Four of these let a mower's outer shell float on its chassis; 80,000 a year. The shell weighs 1.5 kg. It must shift 5 mm fore and aft and 2.5 mm sideways, rise 5.4 mm and sink 3 mm, and always come back.

Zero is the chassis surface.
- A coil spring, 12 mm outside, stands at the centre. Its top belongs at +25, where it pushes with 4 N. Keep grass off it.
- Two screw standoffs, 7.1 mm across and 2.4 mm high, stand 18 mm each side of the centre. Their washers are 11 mm across.
- The shell has a 10 mm hole in a floor from +29.4 to +32, with a lead-in below. Above that floor, 12 mm is free inside a 17 mm pocket.

The shell is pressed on blind, all four at once, by hand. Other parts limit its lift. Sun, rain and frost.

The spring carries the shell, so the mount only has to guide, cover and hold on softly. I mould it in EPDM, which stands sun and frost.

Its body is a bellows of two folds around the spring. The walls are about 1.3 mm thick, so they yield in every direction. The spring presses under a ceiling at +25, and a shoulder above it carries the shell.

Pressing on four heads blind asks for long, gentle ones. Each rises 9 mm above the shell's floor and tapers toward its tip. Its barb is only 0.4 mm a side, and the head is hollow, so that it gives way. I estimate 8 N each, to be tested. Other parts limit the lift, but only after 5.4 mm, and the barb must pull the bellows that far. The folds are straight after 3.6 mm and the rest stretches the rubber: I estimate 10 to 20 N in all. A barb that goes in with 8 N may slip out at that, and the shell's weight, 3.7 N on each mount, does not press it home again. So the full lift must be tested too, and if a head slips, the barb must grow before these are made.

The two ears are 3 mm thick. The washers stop on the 2.4 mm standoffs, which squeezes the rubber by a fifth and no more.

CAD program (build123d, mm):

```python
"""Shell mount. A rubber bellows with a long, hollow, lightly barbed head: about 8 N put it through its socket, and other parts limit the shell's lift"""

import math
from build123d import *

SHORT_BOSS = 7.2
CUP_FLOOR = 2.6
MOUNT_EARS = 18
SOCKET_Z = 204
MOUNT_NECK = 10
MOUNT_FOOT = 3
MOUNT_ROOM = 25
MOUNT_WALL = 1.6
MOUNT_BARB, MOUNT_HEAD = 0.4, 9
BRIM_Z = 172


def outline(corners, inset=0.0, z=0.0):
    """A closed wire through corners (x, y, radius), anticlockwise, moved inward by inset."""
    spots = [Vector(c[0], c[1], z) for c in corners]
    bends, edges = [], []
    for k, corner in enumerate(corners):
        come, go = (spots[k] - spots[k - 1]).normalized(), (spots[(k + 1) % len(spots)] - spots[k]).normalized()
        turn = math.atan2(come.cross(go).Z, come.dot(go))
        inward = Vector(0, 0, 1).cross(come + go).normalized()
        tip = spots[k] + inward * (inset / math.cos(turn / 2))
        r = max(corner[2] - inset * math.copysign(1, turn), 0.3) if len(corner) > 2 and corner[2] else 0
        leg = r * abs(math.tan(turn / 2))
        bends.append((tip - come * leg, tip + inward * math.copysign(r / math.cos(turn / 2) - r, turn), tip + go * leg, r))
    for k, (start, middle, end, r) in enumerate(bends):
        assert (start - bends[k - 1][2]).dot(spots[k] - spots[k - 1]) > 0, f"no room for the radius at {corners[k]}"
        edges.append(Edge.make_line(bends[k - 1][2], start))
        if r:
            edges.append(Edge.make_three_point_arc(start, middle, end))
    return Wire(edges)


def turned(*profile, at=(0, 0)):
    """A profile (r, z, fillet) turned about an upright axis."""
    return Solid.revolve(Plane.XZ * Face(outline(profile)), 360, Axis.Z).translate((at[0], at[1], 0))


def cut(*solids):
    add(list(solids), mode=Mode.SUBTRACT)


MOUNT_FOLDS = [(9, MOUNT_FOOT + 1), (12, 8.5), (9, 13), (12, 17.5), (9, 22)]


def mount_hollow(more=0.0):
    """Inside a mount: the spring's room, and the bore that lets its head give way."""
    bore, neck = MOUNT_NECK / 2 - 1.8 + more, SOCKET_Z - BRIM_Z
    folds = [(r - MOUNT_WALL + more, z) for r, z in MOUNT_FOLDS]
    return turned((0, -1), (folds[0][0], -1), *folds, (6.6 + more, MOUNT_ROOM + more), (bore, MOUNT_ROOM + more), (bore, neck + 2), (bore - 1.6, neck + MOUNT_HEAD - 2 + more), (0, neck + MOUNT_HEAD - 2 + more))


neck, r = SOCKET_Z - BRIM_Z, MOUNT_NECK / 2
shoulder = neck - CUP_FLOOR
head = [(r, shoulder), (r, neck), (r + MOUNT_BARB, neck), (r + MOUNT_BARB, neck + 0.8), (r - 1.8, neck + MOUNT_HEAD, 1), (0, neck + MOUNT_HEAD)]
with BuildPart() as part:
    with BuildSketch():
        SlotOverall(2 * MOUNT_EARS + 14, 14)
        Circle(12)
    extrude(amount=MOUNT_FOOT)
    add(turned((0, 1), (9, 1), *MOUNT_FOLDS, (10, shoulder - 3), (10, shoulder), *head))
    cut(mount_hollow())
    with GridLocations(2 * MOUNT_EARS, 0, 2, 1):
        Hole(SHORT_BOSS / 2)

result = part.part
```
